Each rubber foot of a tabletop griddle is held to the sheet-steel case by a metal core, which is this part.

- z = 0 is the case's underside, with z up.
- Two sheets, 1.6 mm together, have a 9 mm hole.
- Above them goes an M8 x 1.25 flange nut, 8 high, flange 17.9 across. It must clamp fully onto the sheets.
- Below z = 0 the rubber foot is moulded on: 25 across at the top, 43 high, with a hollow from below up to z = -21. Rubber must cover the part all round and below.
- The clamp force must not pass through rubber.
- The foot must not turn on the part while the nut is tightened.
- Load: 230 N downward. Outdoor use.
- Needed: 600,000 a year.

At 600,000 a year this is a cold-heading job: C10C wire of 7.2 mm, the diameter from which an M8 thread is rolled. Little metal is wasted.

An upset collar, 18 across and 2.5 thick, sits flush with the foot's top. The nut then clamps steel, sheet and steel, on a face about as wide as its own flange. The collar leaves 3.5 mm of rubber round it.

The thread can't run right up to the collar. A relief 6.4 across and 2.5 long takes its place. It is longer than the 1.6 mm of sheet, so the nut reaches the sheets before it runs out of thread. The stud ends at z = 12, which gives the nut about 7 mm of engagement and leaves 2.4 mm showing.

The root goes 16 mm down. Left smooth, at 7.2 mm, it would give the rubber no edge to hold, and the foot could turn on it while the nut is tightened. So it is knurled in the rolling, from its end up to the collar: 28 straight grooves of 0.8 mm pitch, 0.4 mm deep, whose crests rise to 7.6 mm across. The rubber fills them and holds the root against turning. Zinc plating slows rust outdoors.

The model, in FreeCAD:

```python
"""Foot stud."""

import FreeCAD as App
import Part
from FreeCAD import Vector

STUD_WIRE, STUD_L, STUD_COLLAR_D, STUD_COLLAR_H, STUD_ROOT = 7.2, 12, 18, 2.5, 16  # M8 stud moulded into the foot
RELIEF_D, RELIEF_L = 6.4, 2.5  # lets the nut run down onto the sheets
KNURL_PITCH, KNURL_GROOVES = 0.8, 28  # straight knurl that keeps the foot from turning on the root
KNURL_D = STUD_WIRE + KNURL_PITCH / 2  # the rolling raises its crests above the wire

root = Part.makeCylinder(KNURL_D / 2, STUD_ROOT - STUD_COLLAR_H, Vector(0, 0, -STUD_ROOT))

r, c = KNURL_D / 2, KNURL_PITCH / 2
square = Part.makePolygon([
    Vector(r - c, 0, -STUD_ROOT),  # its inner corner cuts a 90 degree groove
    Vector(r, -c, -STUD_ROOT),
    Vector(r + c, 0, -STUD_ROOT),
    Vector(r, c, -STUD_ROOT),
    Vector(r - c, 0, -STUD_ROOT),
])
groove = Part.Face(square).extrude(Vector(0, 0, STUD_ROOT - STUD_COLLAR_H))
root = root.cut([
    groove.rotated(Vector(0, 0, 0), Vector(0, 0, 1), i * 360 / KNURL_GROOVES)
    for i in range(KNURL_GROOVES)
])

collar = Part.makeCylinder(STUD_COLLAR_D / 2, STUD_COLLAR_H, Vector(0, 0, -STUD_COLLAR_H))
relief = Part.makeCylinder(RELIEF_D / 2, RELIEF_L)
thread = Part.makeCylinder(4, STUD_L - RELIEF_L, Vector(0, 0, RELIEF_L))

result = root.multiFuse([collar, relief, thread]).removeSplitter()
Part.show(result)
```
